This part closes the gear room of a servo and hangs the servo in its plate; 50,000 a year, for damp air up to 50 °C, with z from the servo's underside and y from its middle toward the output. It meets a 20 × 40 mm case at z = 24, with lips 17.8 × 37.8 mm outside, and takes four 2 mm thread-forming screws on 15.6 × 35.6 mm (tips at z = 29.4), 1.99 mm pins up to z = 35.6 at y = -1.2 and -10.2, a 10 mm bearing at y = 9.8 from z = 35.1 to 37.6 round a 6 mm shaft, and a 15.8 × 10.5 mm label; gears reach z = 34.5, but only z = 33.4 in a 9.4 mm recess round the pin at y = -1.2, and the output wheel under the lug only z = 31.5; an arm turns above z = 39. The plate lies at z = 27, with a 41 × 20.5 mm opening and 4.5 mm grommets on 49.5 × 10 mm; the arm pulls 44 N at z = 45, the bearing takes 100 N, and a 3 mm wide lug, 7 mm long and up to z = 33.6, must stop 90° either side of +y.

The bearing and both pins need true positions in damp air, so I injection mould the whole part in PBT-GF30, with every seat formed from inside.

The bearing seat is 9.98 mm, a light press on the outer ring. A conical boss up to z = 38.5 gives it a roof, relieved by 0.1 mm over the inner ring. The pin seats are 2.00 mm, so the case slides over the pins. The longer seat, at y = -1.2, has the larger lead-in and guides the case on.

The tabs are 2.6 mm thick, with holes slotted to the ends for the grommets. A sideways pull of 44 N, 18 mm above the plate, puts 44 × 18 / 10 / 2 = 40 N on each fixing. At 4.8 mm from the wall, half a tab's width sees about 19 MPa.

Two buttressed ribs hang from the ceiling with their faces 1.5 mm behind the output axis, where they meet the lug's side at 90°. The label lies in a recess 0.15 mm deep, so its edge is not caught.

The part in build123d (millimetres):

```python
"""Top case."""

import math
from collections import namedtuple
from build123d import *

Form = namedtuple("Form", "module pressure shift thinning")
Spur = namedtuple("Spur", "module pressure shift thinning teeth face")


def gear_pair(form, pinion, wheel, sunk=0, thinner=0):
    """Pinion and wheel of one stage, each from (teeth, face width). The wheel's teeth lie deeper (sunk), or are thinner, by so many modules."""
    return Spur(*form, *pinion), Spur(*form._replace(shift=-form.shift - sunk, thinning=form.thinning + thinner), *wheel)


CASE_W, CASE_L, CASE_H, CORNER_R = 20, 40, 36.6, 1.3
UPPER_SEAM = 24
SEAM_BEVEL = 0.12
WALL = 1
DRAFT = 0.6
INSIDE_R = 0.5
FLOOR_R = 0.25
FIT, LEAD_IN = 0.05, 0.3  # least gap, entry chamfers
END_FLOAT = 0.1
SLIP, PRESS = 0.01, 0.02  # on the diameter of the seats of pins and bearings, which ground core pins and sleeves form
SCREW_PITCH = (15.6, 35.6)
POST_R, SCREW_HOLE_D, PILOT_D, PILOT_DEPTHS = 2.1, 2.2, 1.7, (7.6, 9.6)
SHOULDER_Z, SHOULDER_R, CREST_R = 36.2, 0.8, 2
FRONT_Z, FRONT_CREST_Y, REAR_Z, REAR_CREST_Y = 32.4, -2.2, 33.6, 16.6
PAD_W, PAD_R, PAD_EDGE_R, PAD_DRAFT = 17.4, 0.7, 0.2, 3
PAD_FRONT_Y, PAD_FRONT_LEAN, PAD_BACK_Y, PAD_BACK_LEAN = -14.3, 33, 17.3, 30
GROOVE_Y, GROOVE_W, TONGUE_D = -1.9, 1.2, 4.2
BOSS_FOOT_D, BOSS_TOP_D, BOSS_Z, BLEND_R = 14, 11, 38.5, 0.3
TAB_SPAN, TAB_W, TAB_Z, TAB_T, TAB_R = 54.8, 17.8, 27, 2.6, 0.7
MOUNT_PITCH, MOUNT_D, MOUNT_SLOT = (10, 49.5), 4.5, 2.5  # standard servo bay, 49.5 x 10
TAB_RIB_SPAN, TAB_RIB_W, TAB_RIB_H, TAB_ROOT_R, TAB_EDGE_R = 50.4, 2.1, 0.9, 0.4, 0.15
LABEL_W = 15.8
LABEL_L = 10.5
LABEL_R = 0.5
LABEL_Y = -8.25
LABEL_SINK, LABEL_MARGIN = 0.15, 0.15
CEILING_Z, SHAFT_HOLE_D, RING_RELIEF = 35.2, 6.5, 0.1
STOP_RIB_T, STOP_BUTTRESS, STOP_GAP = 1.2, (1.4, 4.2), 0.5
TOWER_Z = 29.6
THRUST_PAD_H = 0.2
PIN_BOSS_D = 3.8
OUTPUT_Y = 9.8
MOTOR_PINION, FIRST_WHEEL = gear_pair(Form(0.3, 20, 0.3, 0.08), (14, 2), (46, 1), sunk=0.12)
FIRST_PINION, SECOND_WHEEL = gear_pair(Form(0.3, 20, 0.3, 0.05), (13, 2.35), (47, 1.6), thinner=0.05)
SECOND_PINION, THIRD_WHEEL = gear_pair(Form(0.4, 25, 0.25, 0.02), (12, 3.8), (33, 2.5), thinner=0.06)
THIRD_PINION, OUTPUT_WHEEL = gear_pair(Form(0.5, 25, 0.25, 0.02), (12, 4.1), (32, 3.8), thinner=0.06)
GEAR_GAP = 0.5  # between faces that overlap; 0.25 is left with both gears at the ends of their float
CUP_WALL = 1
RECESS_DEPTH = 1.1
GEAR_BORE = 2.02
GEAR_PLAY = 0.03
PIN_D = GEAR_BORE - GEAR_PLAY
PIN_TOP = 35.6
PIN_CHAMFER = 0.1
HEAD_ROOM = 0.1
BEARING_D = 10
BEARING_W = 2.5
OUTER_RING_BORE = 8.8
UPPER_BEARING_Z = 35.1
SEAT_LEAD_IN = 0.2
STOP_LUG_W = 3
STOP_RIB_FROM = 5.4


def tan(degrees):
    return math.tan(math.radians(degrees))


def level(z):
    return Plane.XY.offset(z)


def centres(a, b):
    return a.module * (a.teeth + b.teeth) / 2


PIN_Y = OUTPUT_Y - centres(THIRD_PINION, OUTPUT_WHEEL)
MOTOR_Y = PIN_Y - centres(MOTOR_PINION, FIRST_WHEEL)
FIRST_Z = UPPER_SEAM + THRUST_PAD_H + END_FLOAT
SECOND_Z = FIRST_Z + FIRST_WHEEL.face + GEAR_GAP
THIRD_Z = SECOND_Z + SECOND_WHEEL.face + GEAR_GAP
CUP_DEPTH = TOWER_Z + END_FLOAT - SECOND_Z
SECOND_H = CUP_DEPTH + CUP_WALL + SECOND_PINION.face
THIRD_H = THIRD_PINION.face + THIRD_WHEEL.face
OUTPUT_WHEEL_TOP = THIRD_Z + THIRD_PINION.face - GEAR_GAP
FLOOR = (Align.CENTER, Align.CENTER, Align.MIN)


def seat(d, depth, lead_in):
    """The hollow of a plain round seat, from its mouth up."""
    with BuildPart() as hollow:
        Cylinder(d / 2, depth, align=FLOOR)
        Cone(d / 2 + lead_in, d / 2, lead_in, align=FLOOR)
    return hollow.part


def room(inset, post_r, mouth, depth):
    """The drafted inside of a case part, round its four screw posts, from the height of its mouth up (or down, if depth is negative)."""
    width, length = CASE_W - 2 * inset, CASE_L - 2 * inset
    with BuildPart() as inside:
        with BuildSketch(level(mouth)) as outline:
            Rectangle(width, length)
            with GridLocations(SCREW_PITCH[0] + 2 * post_r, SCREW_PITCH[1] + 2 * post_r, 2, 2):
                RectangleRounded(4 * post_r, 4 * post_r, post_r, mode=Mode.SUBTRACT)
            fillet([v for v in outline.vertices() if abs(v.X) > width / 2 - FIT or abs(v.Y) > length / 2 - FIT], INSIDE_R)
        extrude(amount=depth)
        draft(inside.faces().filter_by(Axis.Z, reverse=True), level(mouth), math.copysign(DRAFT, depth))
        fillet(inside.edges().group_by(Axis.Z)[-1 if depth > 0 else 0], FLOOR_R)
    return inside.part


def shoulder_outline(inset):
    """The top case from the side, in (y, z), without its pads; with an inset, the room under its shoulders."""
    end = CASE_L / 2
    with BuildSketch() as outline:
        with BuildLine():
            FilletPolyline((-end, FRONT_Z - inset), (FRONT_CREST_Y, SHOULDER_Z - inset), (REAR_CREST_Y - inset / 2, SHOULDER_Z - inset),
                           (end, REAR_Z - 1.5 * inset), radius=CREST_R)
            Polyline((end, REAR_Z - 1.5 * inset), (end, UPPER_SEAM), (-end, UPPER_SEAM), (-end, FRONT_Z - inset))
        make_face()
    return outline.sketch


def pad_outline(z, inset=0):
    """Both pads as one, at the height z."""
    drop = CASE_H - z
    front, back = PAD_FRONT_Y - drop * tan(PAD_FRONT_LEAN) + inset, PAD_BACK_Y + drop * tan(PAD_BACK_LEAN) - inset
    with BuildSketch(level(z)) as outline:
        with Locations((0, (front + back) / 2)):
            RectangleRounded(PAD_W + 2 * drop * tan(PAD_DRAFT) - 2 * inset, back - front, PAD_R)
    return outline.sketch


def top_pads():
    """Label pad and output pad, parted by a groove that runs round the tongue over the centre pin."""
    with BuildPart() as pads:
        loft([pad_outline(FRONT_Z), pad_outline(CASE_H)], ruled=True)
        with BuildSketch(level(FRONT_Z)):
            with Locations((0, GROOVE_Y)):
                Rectangle(CASE_W, GROOVE_W, align=(Align.CENTER, Align.MIN))
                Circle(TONGUE_D / 2 + GROOVE_W)
                Circle(TONGUE_D / 2, mode=Mode.SUBTRACT)
                Rectangle(CASE_W, 2 * TONGUE_D, align=(Align.CENTER, Align.MAX), mode=Mode.SUBTRACT)
        extrude(amount=CASE_H - FRONT_Z, mode=Mode.SUBTRACT)
        corners = [e for e in pads.edges() if e.bounding_box().size.Z > 1 and abs(e.center().Y - GROOVE_Y) < 2 * GROOVE_W]
        fillet([e for e in corners if abs(e.center().X) > TONGUE_D], PAD_R)
        corners = [e for e in pads.edges() if e.bounding_box().size.Z > 1 and 1 < abs(e.center().X) < TONGUE_D]
        fillet(corners, BLEND_R)
        fillet(pads.edges().group_by(Axis.Z)[-1], PAD_EDGE_R)
    return pads.part


with BuildPart() as top:
    # Walls and shoulders
    with BuildSketch(level(TAB_Z)) as plan:
        RectangleRounded(CASE_W, CASE_L, CORNER_R)
    extrude(amount=CASE_H - TAB_Z, taper=DRAFT)
    extrude(Plane.YZ * shoulder_outline(0), amount=CASE_W, both=True, mode=Mode.INTERSECT)
    rim = [e for e in top.edges() if e.bounding_box().min.Z > FRONT_Z - 1]
    fillet([e for e in rim if abs(e.center().X) > 1 or abs(e.center().Y) > CASE_L / 2 - 1], SHOULDER_R)
    extrude(plan.sketch, amount=UPPER_SEAM - TAB_Z)
    chamfer(top.edges().group_by(Axis.Z)[0], SEAM_BEVEL)
    add(top_pads())

    # Recess of the label
    with BuildSketch(level(CASE_H)), Locations((0, LABEL_Y)):
        RectangleRounded(LABEL_W + 2 * LABEL_MARGIN, LABEL_L + 2 * LABEL_MARGIN, LABEL_R + LABEL_MARGIN)
    extrude(amount=-LABEL_SINK, mode=Mode.SUBTRACT)

    # Output boss
    with Locations((0, OUTPUT_Y, CASE_H)):
        Cone(BOSS_FOOT_D / 2, BOSS_TOP_D / 2, BOSS_Z - CASE_H, align=FLOOR)
    fillet(top.edges().group_by(Axis.Z)[-1], BLEND_R)

    # Mounting tabs with their root blends and ribs
    with BuildPart() as tabs:
        with BuildSketch(level(TAB_Z)) as outline:
            RectangleRounded(TAB_W, TAB_SPAN, TAB_R)
            with GridLocations(*MOUNT_PITCH, 2, 2):
                Circle(MOUNT_D / 2, mode=Mode.SUBTRACT)
            with GridLocations(MOUNT_PITCH[0], TAB_SPAN, 2, 2):
                Rectangle(MOUNT_SLOT, MOUNT_D, mode=Mode.SUBTRACT)
            mouths = [v for v in outline.vertices() if abs(abs(abs(v.X) - MOUNT_PITCH[0] / 2) - MOUNT_SLOT / 2) < FIT]
            fillet(mouths, PAD_EDGE_R)
        extrude(amount=TAB_T)
        draft(tabs.faces().filter_by(Axis.Z, reverse=True), level(TAB_Z), DRAFT)
        fillet(tabs.edges().group_by(Axis.Z)[-1], TAB_EDGE_R)
    with BuildSketch(Plane.YZ):
        wall_y = CASE_L / 2 - TAB_T * tan(DRAFT) - FIT / 2
        with Locations((0, TAB_Z + TAB_T)):
            Rectangle(2 * (wall_y + TAB_ROOT_R), TAB_ROOT_R, align=(Align.CENTER, Align.MIN))
        with Locations((0, TAB_Z + TAB_T + TAB_ROOT_R)), GridLocations(2 * (wall_y + TAB_ROOT_R), 0, 2, 1):
            Circle(TAB_ROOT_R, mode=Mode.SUBTRACT)
    extrude(amount=TAB_W / 2 - 2 * TAB_EDGE_R, both=True)
    with BuildSketch(level(TAB_Z + TAB_T)):
        SlotOverall(TAB_RIB_SPAN, TAB_RIB_W, rotation=90)
    extrude(amount=TAB_RIB_H, taper=PAD_DRAFT)
    rib_top = [e for e in top.edges() if abs(e.center().Z - TAB_Z - TAB_T - TAB_RIB_H) < 0.001 and abs(e.center().Y) > CASE_L / 2]
    fillet(rib_top, PAD_EDGE_R)

    # Gear room
    with BuildPart(mode=Mode.SUBTRACT):
        loft([pad_outline(FRONT_Z - WALL, WALL), pad_outline(CEILING_Z, WALL)], ruled=True)
        split(bisect_by=Plane.XZ)
        extrude(Plane.YZ * shoulder_outline(SHOULDER_Z - CEILING_Z), amount=CASE_W, both=True)
        add(room(WALL, POST_R, UPPER_SEAM, CEILING_Z - UPPER_SEAM), mode=Mode.INTERSECT)

    # Buttressed ribs that stop the output gear's lug
    rib_z = OUTPUT_WHEEL_TOP + STOP_GAP
    with BuildSketch(level(CEILING_Z)):
        for width, length in ((CASE_W / 2 - WALL / 2 - STOP_RIB_FROM, STOP_RIB_T), STOP_BUTTRESS):
            with Locations((0, OUTPUT_Y - (STOP_LUG_W + length) / 2)), GridLocations(2 * STOP_RIB_FROM + width, 0, 2, 1):
                Rectangle(width, length)
    extrude(amount=rib_z - CEILING_Z, taper=DRAFT)

    # Seats that slide over the two gear pins; the long pin enters first and guides the case
    for y, z, lead_in in ((PIN_Y, THIRD_Z + THIRD_H - RECESS_DEPTH + END_FLOAT, LEAD_IN), (MOTOR_Y, SECOND_Z + SECOND_H + END_FLOAT, PIN_CHAMFER)):
        with Locations((0, y, z)):
            Cone(PIN_BOSS_D / 2, PIN_BOSS_D / 2 + (CEILING_Z - z) * tan(PAD_DRAFT), CEILING_Z - z, align=FLOOR)
        add(Location((0, y, z)) * seat(PIN_D + SLIP, PIN_TOP + HEAD_ROOM - z, lead_in), mode=Mode.SUBTRACT)

    # Seat of the upper bearing, whose outer ring is pressed up to the floor; relieved over the inner ring
    seat_h = UPPER_BEARING_Z + BEARING_W - CEILING_Z
    add(Location((0, OUTPUT_Y, CEILING_Z)) * seat(BEARING_D - PRESS, seat_h, SEAT_LEAD_IN), mode=Mode.SUBTRACT)
    with Locations((0, OUTPUT_Y, CEILING_Z)):
        Cylinder(OUTER_RING_BORE / 2, seat_h + RING_RELIEF, align=FLOOR, mode=Mode.SUBTRACT)
        Cylinder(SHAFT_HOLE_D / 2, BOSS_Z - CEILING_Z, align=FLOOR, mode=Mode.SUBTRACT)

    # Pilot holes of the case screws
    for end, depth in zip((-1, 1), PILOT_DEPTHS):
        with Locations((0, end * SCREW_PITCH[1] / 2, UPPER_SEAM)), GridLocations(SCREW_PITCH[0], 0, 2, 1):
            Cone(PILOT_D / 2, PILOT_D / 2 - depth * tan(DRAFT), depth, align=FLOOR, mode=Mode.SUBTRACT)
            Cone(SCREW_HOLE_D / 2, SCREW_HOLE_D / 2 - LEAD_IN, LEAD_IN, align=FLOOR, mode=Mode.SUBTRACT)

result = top.part
```
